The nut turns with a valve's handwheel and drives a non-turning steel rod up and down, without moving along the axis itself. Heights are from its underside.

- Rod: Tr10x2 left-hand thread. The stretch from 18.5 to 30.5 mm is threaded at both ends of travel. Below that, an 11.9 mm shank rises as far as 14.5 mm.
- Bearing: a steel collar, 16 mm bore, from 5 to 16.5 mm.
- Upward thrust: a washer, 16.1 by 19 mm and 1 mm thick, under a fixed face at 3.5 mm.
- Downward thrust: another such washer on the collar, a 0.5 mm shim and a standard 16 mm circlip, with 0.3 mm of play.
- Handwheel: 16 mm bore, resting on the nut's top end at 30.5 mm. Two M5 set screws at 23.5 mm, 90° apart.

The pocket round its lower end is 26 mm across. Worst case is 5 N m and 2.6 kN either way. Greased, in air. Yearly need: 400.

Steel thread on steel nut would gall, so the nut is aluminium bronze, CuAl10, turned with its flats milled.

The thread can only live in the top 12 mm, where the rod is threaded at both ends of its travel. Less the chamfered mouth, that is about 5.5 turns of 28 mm² each, and 2.6 kN presses them at 17 MPa. Below, the bore opens to 12.5 mm to let the shank rise.

The outside is one 15.9 mm neck that runs in the collar and carries the wheel. A shoulder, 21 mm across and 2.5 mm thick, takes the upward thrust. The circlip's groove, 15.2 mm across and 1.1 mm wide, starts at 18.3 mm. That is the collar's top at 16.5 mm plus washer, play and shim.

Two flats, 6 mm high and 7.3 mm from the axis, give the set screws a face to drive on. They leave 2 mm of metal over the thread's root.

The part in CadQuery (millimetres):

```python
"""Drive nut."""

import math
import cadquery as cq

EDGE = 0.5  # chamfer on rims and mouths
FIT = 0.1  # play of spigots and journals before anodising, taken off the shaft
CF_D = 54
BODY_H = 82
LOW_PORT = 20.5
FLANGE_T, PLATE_T, GUIDE_T, BONNET_T = 5.3, 5.7, 5, 5
FLANGE_SOCKET = 1
BONNET_SPIGOT = 1.5
WELL_DEPTH = 5
THREAD_D, PITCH, CREST_GAP, THREAD_ANGLE = 10, 2, 0.25, 30  # Tr10x2 left-hand, ISO 2904
THREAD_ROOT = 0.65  # width of the root in stem and nut alike, for 0.1 of backlash
NUT_CORE = THREAD_D - PITCH
NUT_ROOT_D = THREAD_D + 2 * CREST_GAP
NECK_D, NUT_L, NUT_THREAD_L, NUT_BORE = 16, 30.5, 12, 12.5
SHOULDER_D, SHOULDER_T = 21, 2.5
FLAT_R, FLAT_W = 7.3, 6  # under the set screws
CLIP_GROOVE_D = 15.2
CLIP_GROOVE_W = 1.1
WASHER_T = 1
SHIM_T = 0.5
END_PLAY = 0.3  # between upper washer and shim
HUB_GAP = 8
COLLAR_H = 11.5
SET_H = 5.5
SET_ANGLES = (0, -90)
Z_BODY = CF_D / 2 - LOW_PORT
Z_FLANGE = Z_BODY + BODY_H - FLANGE_SOCKET
Z_PLATE = Z_FLANGE + FLANGE_T
Z_GUIDE = Z_PLATE + PLATE_T
Z_BONNET = Z_GUIDE + GUIDE_T
Z_TOP = Z_BONNET + BONNET_T
Z_NUT = Z_BONNET - BONNET_SPIGOT - WASHER_T - SHOULDER_T
Z_COLLAR = Z_TOP - WELL_DEPTH
Z_CLIP = Z_COLLAR + COLLAR_H + WASHER_T + END_PLAY + SHIM_T
Z_WHEEL = Z_TOP + HUB_GAP
CLIP_H = Z_CLIP - Z_NUT
FLAT_H = Z_WHEEL + SET_H - Z_NUT


def thread_groove(root_d, way, top, length):
    """Turns of the trapezoidal groove, which opens outward (1) or inward (-1), from top down."""
    depth = PITCH / 2 + 2 * CREST_GAP
    flank = (root_d / 2, THREAD_ROOT / 2), (root_d / 2 + way * depth, THREAD_ROOT / 2 + depth * math.tan(math.radians(THREAD_ANGLE / 2)))
    helix = cq.Wire.makeHelix(PITCH, PITCH, root_d / 2, lefthand=True)
    turn = (
        cq.Workplane("XZ")
        .polyline([(r, side * z) for side in (1, -1) for r, z in flank[::side]])
        .close()
        .sweep(helix, isFrenet=True)
    )
    return [turn.translate((0, 0, top - k * PITCH)) for k in range(round(length / PITCH) + 2)]


neck = cq.Workplane("XY").circle((NECK_D - FIT) / 2).extrude(NUT_L)
nut = cq.Workplane("XY").circle(SHOULDER_D / 2).extrude(SHOULDER_T).union(neck)
nut = nut.faces("<Z or >Z").edges().chamfer(EDGE)
nut = nut.faces(">Z").workplane().hole(NUT_CORE)
nut = nut.faces(">Z").edges(cq.selectors.RadiusNthSelector(0)).chamfer(PITCH / 2)
nut = nut.faces("<Z").workplane().hole(NUT_BORE, NUT_L - NUT_THREAD_L)

for turn in thread_groove(NUT_ROOT_D, -1, NUT_L + PITCH / 2, NUT_THREAD_L):
    nut = nut.cut(turn)

clip_groove = (
    cq.Workplane("XY", origin=(0, 0, CLIP_H))
    .circle(NECK_D)
    .circle(CLIP_GROOVE_D / 2)
    .extrude(CLIP_GROOVE_W)
)
nut = nut.cut(clip_groove)

flat = (
    cq.Workplane("XY")
    .box(NECK_D, NECK_D, FLAT_W, centered=(False, True, True))
    .translate((FLAT_R, 0, FLAT_H))
)
for a in SET_ANGLES:
    nut = nut.cut(flat.rotate((0, 0, 0), (0, 0, 1), a))

result = nut
```
